This ear joins a painting robot's lower arm to its shoulder on the driven side. Measure from the shoulder axis, with the arm upright. The arm's foot plate rests 127 mm above it, with M8 clearance holes at 0 and ±46 mm fore and aft and 8 mm dowel holes at ±23 mm.

A taper roller bearing, 55 mm outside and 14 mm wide, enters from the outer face; a 50 × 4 mm shaft seal sits inboard of it. A chain wheel's carrier, 100 mm across, lies on the outer face with six M8 screws on an 84 mm circle, and brings up to 680 N m. On the inner face an air cylinder's eye pulls with 2.8 kN on an M16 screw, 90 mm from the axis and 141° round from the arm, toward the rear. The arm should be light, and the bearing must stay tight when warm. Build 50 a year.

Light and bolted on every side suggests one plate of 6061-T6, milled and anodised. It is 19.05 mm thick: 14 mm for the bearing and 5 mm behind it. That rear part has a 50 mm bore, which takes the seal and leaves a 2.5 mm lip for the bearing to stand against.

Aluminium grows more than the steel ring, so the seat is 0.025 mm under size. The hub has a 55 mm radius, which leaves 9 mm outside the wheel's threads. A lobe of 20 mm radius carries the cylinder's M16 thread through the full thickness.

At the foot the ear is 120 mm wide. The cylinder adds at most 2.8 kN × 90 mm = 252 N m to the wheel's 680 N m. If one outer screw took the whole 932 N m across 92 mm, it would pull 10.1 kN, so the M8 threads are 20 mm deep. Two dowels fix the ear's position. A 34 mm window lies between hub and foot.

The model, in CadQuery:

```python
"""Left ear.

The shoulder axis is Z, from the inner face at 0 to the outer one. X points up to the foot, and Y to the front.
"""

from math import acos, atan2, cos, degrees, radians, sin
import cadquery as cq

SLAB = 19.05
AIR_THREAD = 9.73  # G1/8
PITCH = {3: 0.5, 4: 0.7, 5: 0.8, 6: 1, 8: 1.25, AIR_THREAD: 0.907, 10: 1.5, 12: 1.75, 16: 2, 20: 1.5}
CORE = {3: 2.5, 4: 3.3, 5: 4.2, 6: 5, 8: 6.8, 10: 8.5, 12: 10.2, 16: 14}
BEARINGS = {"6800": (10, 19, 5), "6902": (15, 28, 7), "6804": (20, 32, 7), "6805": (25, 37, 7), "6205": (25, 52, 15),
            "DU2552": (25, 52, 37), "6807": (35, 47, 7), "71907": (35, 55, 10), "32907": (35, 55, 14)}
EAR_GRIP = 0.025
SPROCKET_CIRCLE = 84
SPROCKET_BOLTS = 6
LEVER_LOBE = 20
LEVER = 90
ARM_LEVER = 141
CYLINDER_PIN = 16
FOOT_AT = 127
EAR_SCREWS = (-46, 0, 46)
EAR_HALF = 60
EAR_CORNER = 3
EAR_WINDOW = 34
EAR_WINDOW_AT = (74, 0)
EAR_DOWEL, EAR_DOWEL_DEPTH, EAR_DOWELS = 8, 12, (-23, 23)  # they fix the ear, and so the bearing's cup, along the shoulder axis
SEAT_LIP, SEAT_LEAD = 2.5, 0.3


def polar(radius, angle):
    return cq.Vector(radius * cos(radians(angle)), radius * sin(radians(angle)))


def tapped(body, plane, d, depth, places):
    """Blind threads, down from each place, drilled three pitches deeper."""
    return body.copyWorkplane(plane).pushPoints(places).cboreHole(CORE[d], d, depth, depth + 3 * PITCH[d])


def hull(*circles):
    """The outline that a band closes round circles (x, y, radius), listed anticlockwise."""
    discs = [(cq.Vector(x, y), r) for x, y, r in circles]
    pairs = list(zip(discs, discs[1:] + discs[:1]))
    normals = [degrees(atan2((b - a).y, (b - a).x) - acos((r - s) / (b - a).Length)) for (a, r), (b, s) in pairs]
    arcs = []
    for (a, r), before, after in zip(discs, normals[-1:] + normals[:-1], normals):
        arcs.append([a + polar(r, before + (after - before) % 360 * k) for k in (0, 0.5, 1)])
    outline = cq.Workplane("XY").moveTo(arcs[0][0].x, arcs[0][0].y)
    for i, (start, middle, end) in enumerate(arcs):
        if i:
            outline = outline.lineTo(start.x, start.y)
        outline = outline.threePointArc((middle.x, middle.y), (end.x, end.y))
    return outline.close()


EAR_CORNERS = [(FOOT_AT - EAR_CORNER, s * (EAR_HALF - EAR_CORNER), EAR_CORNER) for s in (-1, 1)]
hub = 55
lever = polar(LEVER, -ARM_LEVER)

_, seat, width = BEARINGS["32907"]
outer = cq.Workplane("XY", origin=(0, 0, SLAB))
foot = cq.Workplane("YZ", origin=(FOOT_AT, 0, SLAB / 2))

ear = hull(*EAR_CORNERS, (0, 0, hub), (lever.x, lever.y, LEVER_LOBE)).extrude(SLAB)
ear = ear.copyWorkplane(outer).pushPoints([(0, 0)]).cboreHole(seat - 2 * SEAT_LIP, seat - EAR_GRIP, width)
ear = ear.faces(">Z").edges(cq.selectors.NearestToPointSelector((0, 0, SLAB))).chamfer(SEAT_LEAD)
ear = ear.copyWorkplane(outer).pushPoints([EAR_WINDOW_AT]).hole(EAR_WINDOW)
ear = tapped(ear, foot, 8, 20, [(y, 0) for y in EAR_SCREWS])
ear = ear.copyWorkplane(foot).pushPoints([(y, 0) for y in EAR_DOWELS]).hole(EAR_DOWEL, EAR_DOWEL_DEPTH + 4)
ear = ear.copyWorkplane(outer).pushPoints([(lever.x, lever.y)]).hole(CYLINDER_PIN)
ear = ear.copyWorkplane(outer).polarArray(SPROCKET_CIRCLE / 2, 0, 360, SPROCKET_BOLTS).hole(8)

result = ear
```
